- Stops the outer edge of a rubber track's upper run from sagging between its wheels.
- Datum: the line through the wheels' axles. The belt's inner face runs 84 above it.
- A 6 mm upright side plate stands 4 outside the belt's edge. The pad goes against its inner face, and the plate can be drilled to suit.
- The upper run weighs about 6 kg, some 60 N in all, and slides past at up to 15 m/min.
- Wet with gritty liquor. The belt must not be worn by it.
- 120 a year, replaced when worn, with hand tools.

The belt slides on this piece, so it is acetal: slippery when wet, kind to rubber and untouched by the liquor. The load is small, and wear and reach decide the size.

It is 20 thick. Since the plate stands 4 outside the belt, 16 of that lies under the belt's edge. The top is 83.5 above the axle line, 0.5 below the belt, so it carries only when the run sags. It is 92 wide, with corners of radius 14 that lead the belt on.

Below, it narrows to a foot of 28. Three 9 mm holes take M8 screws through the side plate. The upper two are 36.5 below the top, which keeps their nuts clear of the belt.

The outline is flat, so it is milled from sheet and the holes are drilled in a jig. It must not be laser-cut: acetal this thick melts at the cut, can catch fire and gives off formaldehyde.

The model, in FreeCAD:

```python
"""Slide pad. x runs along the belt; y is the height above the ground, which lies 118 below the line through the wheels' axles."""

import math
import FreeCAD as App
import Part
from FreeCAD import Vector

CLEAR = {3: 3.4, 4: 4.5, 5: 5.5, 6: 6.6, 8: 9, 10: 11, 12: 13.5, 16: 17.5}
WHEEL_R, CARCASS, LUG_H = 84, 20, 14
AXLE_Z = WHEEL_R + CARCASS + LUG_H
SLIDE_T = 20
SLIDE_BOLTS = [(-28, 165), (28, 165), (0, 122)]


def outline(*corners):
    """The face inside corners (x, y, radius)."""
    points = [Vector(x, y, 0) for x, y, _ in corners]
    edges, ends = [], []
    for k, p in enumerate(points):
        radius = corners[k][2]
        back = (points[k - 1] - p).normalize()
        on = (points[(k + 1) % len(points)] - p).normalize()
        half = back.getAngle(on) / 2
        start = p + back * (radius / math.tan(half))
        end = p + on * (radius / math.tan(half))
        middle = p + (back + on).normalize() * (radius / math.sin(half) - radius)
        ends.append((start, end, Part.Arc(start, middle, end).toShape()))
    for k, (_, end, arc) in enumerate(ends):
        edges.append(arc)
        edges.append(Part.LineSegment(end, ends[(k + 1) % len(ends)][0]).toShape())
    return Part.Face(Part.Wire(edges))


def mirrored(*corners):
    return outline(*corners, *((-c[0], *c[1:]) for c in reversed(corners)))


def holes(diameter, depth, *centres):
    return [Part.makeCylinder(diameter / 2, depth + 2, Vector(x, y, -1)) for x, y in centres]


def make_slide_pad():
    top = AXLE_Z + WHEEL_R - 0.5
    # carries the edge of the upper run
    pad = mirrored((14, 106, 8), (46, 155, 10), (46, top, 14)).extrude(Vector(0, 0, SLIDE_T))
    return pad.cut(holes(CLEAR[8], SLIDE_T, *SLIDE_BOLTS))


result = make_slide_pad()
Part.show(result)
```
